People lean on the thin steel deck of a greenhouse inspection robot, next to the base of its camera mast, and this prop carries up to 500 N from there into the welded frame. It stands on the centre line of a cross member of 38.1 mm square tube with a 2 mm wall, whose top lies 110.85 mm below the deck's underside; the uppermost 3 mm of that height belongs to a plastic end plug that keeps steel off the painted deck. The air is humid, and 200 are needed a year.

The prop needs a flat foot, a fixed height and an end that takes a standard plug. A length of the cross member's own 38.1 x 2 mm tube gives all three: two of its walls stand over the member's side walls, and no further stock is needed.

The length is 110.85 - 3 = 107.85 mm, so the plug just meets the deck. Both ends are sawn square, and there are no holes or bends.

Strength is no issue: 500 N on about 278 mm² of steel is 1.8 MPa. A thin rod would also carry that, but it would need a plate welded to each end. The post is welded to the member and powder-coated with the frame, and the plug then closes its open top against water.

The model, in CadQuery:

```python
"""Deck post. Props the deck next to the base of the camera mast."""

import cadquery as cq

sheet = 1.52
plate = 9.53  # thickness of the pads under the frame
deck_z = 280
deck_under = deck_z - sheet
tube, tube_wall, tube_r = 38.1, 2, 4
pad_z = 120
frame_under = pad_z + plate
frame_top = frame_under + tube
plug_t = 3


def rounded_bar(w, h, r, length):
    return cq.Workplane("XY").rect(w, h).extrude(length).edges("|Z").fillet(r)


post_l = deck_under - frame_top - plug_t

bore = tube - 2 * tube_wall
result = rounded_bar(tube, tube, tube_r, post_l).cut(
    rounded_bar(bore, bore, tube_r - tube_wall, post_l)
)
```
